- Forms the suction chamber over a robot cleaner's main brush, and floats with it.
- Datum: brush axis; x along it, y rearward, z up.
- Brush: 40 mm across, x −84 to 70. Its left bearing sits in a holder put in from below: 17 mm square at x −86.6 to −90, then 13 mm square to x −92.8.
- Right end, x 77: a gear case closes the chamber, with 2.2 mm screws at (y 24, z 0) and (18, 17).
- Swing axis: y −46, z 0, in 5.24 mm seats beyond x −94.5; 2 degrees down, 7.4 up.
- Bay: x ±94.5, y −54 to 28, roof z 30, with an opening for the duct at x ±43, y −4 to 25, into which the mouth rises. Stops for the lifted head stand below at x −68 and −8, near y −30.
- A silicone duct buttons onto a 70 x 13 mm mouth, y 4 to 17, with its top at z 23.6.
- A guard below, at z −13, hooks on at x −45 and 20, front and rear, at z 2.
- Suction 2,000 Pa; 200,000 a year.

Air should pass through the brush and not round it, so the chamber is an arch of 21 mm radius, 1 mm clear of the bristles. Below the axis its sides run nearly straight down and open slightly, which lets the core out; the mould parts at the brush axis.

Suction hardly loads the 2 mm wall. The arch is open below, so it bends: its crown lies 41 mm from its lower edges, which gives 0.002 MPa × 41²/2 = 1.7 N mm per mm of length, and 6 × 1.7/2² = 2.6 MPa. The spout's opening takes 72 of the crown's 167 mm, which raises this to 2.6 × 167/95, still under 5 MPa. ABS yields near 40 MPa and is therefore enough, and the wall's thickness follows from moulding.

The left end wall has a slot of 13.6 mm, open below, so the bearing block lifts out with the brush for cleaning. The right end is open for the gear case, and a slide forms the two screw holes there.

A 5 mm swing pin is moulded on at the left. Four lugs catch the guard's hooks, two more rest on the stops when the robot is lifted, and two pads on top meet the bay's roof. The spout ends in an inward lip, 1.4 mm thick, for the duct.

The model, in build123d:

```python
"""Roller housing. The brush axis, the brief's datum, lies at y 8, z 19 here; x is the same."""

import math
from functools import cache
from build123d import *

DRAFT = 0.6  # degrees
SLOPE = math.tan(math.radians(DRAFT))
SMALL_PILOT = 1.7
BAY_X = 94.5
ROLLER_AT = (8, 19)
ROLLER_D = 40
HEAD_X = (-92.5, 77)
HEAD_Z = 6
FLOAT_AT = (-38, 19)
FLOAT_PIN_D = 5
HEAD_SCREWS = [(32, 19), (26, 36)]
SPOUT_X, SPOUT_Y, SPOUT_Z = 36, (11, 26), 42.6
SPOUT_MOUTH = -1
SPOUT_LIP_T = 1.4
GUARD_HOOKS, STOP_LUGS, STOP_PADS = (-45, 20), (-68, -8), (-68, 52)


def rect(x0, x1, y0, y1, r=0):
    with BuildSketch() as sketch:
        with Locations(((x0 + x1) / 2, (y0 + y1) / 2)):
            RectangleRounded(abs(x1 - x0), abs(y1 - y0), r) if r else Rectangle(abs(x1 - x0), abs(y1 - y0))
    return sketch.sketch


def discs(points, d):
    with BuildSketch() as sketch:
        with Locations(*[tuple(p) for p in points]):
            Circle(d / 2)
    return sketch.sketch


def disc(d, x=0, y=0):
    return discs([(x, y)], d)


def outline(*points):
    area = sum(a[0] * b[1] - a[1] * b[0] for a, b in zip(points, points[1:] + points[:1]))
    with BuildSketch() as sketch:
        Polygon(*(points if area > 0 else points[::-1]), align=None)
    return sketch.sketch


def together(sketches):
    first, *rest = sketches
    return first + rest if rest else first


def prism(sketch, z0, z1, angle=DRAFT, on=Plane.XY):
    """The sketch, true to size at z0 and drawn in by the draft angle toward z1."""
    way = 1 if z1 > z0 else -1
    with BuildPart() as body:
        extrude(Pos(0, 0, z0) * sketch, abs(z1 - z0), dir=(0, 0, way))
    solids = body.solids()
    if angle:
        neutral = Plane((0, 0, z0), z_dir=(0, 0, way))
        solids = [s.draft([f for f in s.faces() if abs(f.normal_at().Z) < 0.01], neutral, angle) for s in solids]
    return Part() + [s.moved(on.location) for s in solids]


def pad(sketch, z0, z1, angle=DRAFT, on=Plane.XY):
    add(prism(sketch, z0, z1, angle, on))


def pocket(sketch, z0, z1, angle=DRAFT, on=Plane.XY):
    add(prism(sketch, z0, z1, angle, on), mode=Mode.SUBTRACT)


def turned(*points, arc=360, start=0):
    """A profile of (radius, z) revolved about z."""
    with BuildPart() as body:
        revolve(Plane.XZ.rotated((0, 0, start)) * outline(*points), Axis.Z, arc)
    return body.part


CHAMBER_R, CAP_W = ROLLER_D / 2 + 1, 13
GUARD_CATCH = ROLLER_AT[1] + 2


def spout(grow):
    return rect(-SPOUT_X - grow, SPOUT_X + grow, SPOUT_Y[0] - grow, SPOUT_Y[1] + grow, 4 + grow)


def chamber(r, lean, x0, x1):
    y, z = ROLLER_AT
    low = (z - HEAD_Z) * lean
    with BuildSketch() as section:
        with BuildLine():
            Polyline((y + r, z), (y + r + low, HEAD_Z), (y - r - low, HEAD_Z), (y - r, z))
            ThreePointArc((y - r, z), (y, z + r), (y + r, z))
        make_face()
    return prism(section.sketch, x0, x1, 0, Plane.YZ)


@cache
def make_roller_housing():
    (x0, x1), (y, z) = HEAD_X, ROLLER_AT
    out = CHAMBER_R + 2
    drafted_end = prism(outline((x0 + SLOPE * (50 - z), 50), (x0, z), (x0 + SLOPE * z, 0), (100, 0), (100, 50)), -60, 60, 0, Plane.XZ)
    with BuildPart() as housing:
        add(chamber(out, -SLOPE, x0 - 1, x1) & drafted_end)
        pad(spout(SPOUT_MOUTH + 3), z + 8, SPOUT_Z)
        for hy, hz in HEAD_SCREWS:  # bosses for the gear case
            foot = [outline((hy + 2.7, hz), (hy - 2.7, hz), (hy - 2.9, z + 5), (hy + 2.9, z + 5))] if hz > z else []
            add(prism(together([disc(5.4, hy, hz), *foot]), x1 - 9, x1, 0, Plane.YZ) & prism(rect(x1 - 9, x1 + 5, -50, 50), z - 3, 50))
        lugs = [rect(x - 4, x + 4, y + s * (out - 1), y + s * (out + 1.1)) for x in GUARD_HOOKS for s in (1, -1)]
        lugs += [rect(x - 3, x + 3, -24, y - out + 1) for x in STOP_LUGS] + [rect(x0, x0 + 12, FLOAT_AT[0] - 2.5, y - out + 1)]
        pad(together(lugs), z - 2, GUARD_CATCH, 0)
        pad(together([rect(x - 3, x + 3, y - 2, y + 2) for x in STOP_PADS]), z + CHAMBER_R + 1, z + out + 1, 0)  # they meet the bay's roof
        pad(disc(FLOAT_PIN_D, *FLOAT_AT), x0 + 3, -BAY_X - 5.2, 0, Plane.YZ)
        pad(disc(FLOAT_PIN_D + 3, *FLOAT_AT), x0 + 2, -BAY_X + 0.35, 0, Plane.YZ)
        add(chamber(CHAMBER_R, SLOPE, x0, x1) & prism(rect(x0 + 2.2, 100, -60, 60), HEAD_Z, 50), mode=Mode.SUBTRACT)
        pocket(spout(SPOUT_MOUTH + 1.2), z, SPOUT_Z - SPOUT_LIP_T)
        pocket(spout(SPOUT_MOUTH), SPOUT_Z - SPOUT_LIP_T, SPOUT_Z, 0)
        add(cap_slot(), mode=Mode.SUBTRACT)
        add([Plane((x1, hy, hz), z_dir=(-1, 0, 0)).location * turned((0, 0), (SMALL_PILOT / 2 + 0.3, 0), (SMALL_PILOT / 2, 0.4), (SMALL_PILOT / 2, 7.6), (0, 7.6)) for hy, hz in HEAD_SCREWS], mode=Mode.SUBTRACT)
    return housing.part


def cap_slot():
    y, z = ROLLER_AT
    return prism(rect(HEAD_X[0] - 1, HEAD_X[0] + 4, y - CAP_W / 2 - 0.3, y + CAP_W / 2 + 0.3), HEAD_Z, z + CAP_W / 2 + 0.05)


result = make_roller_housing()
```
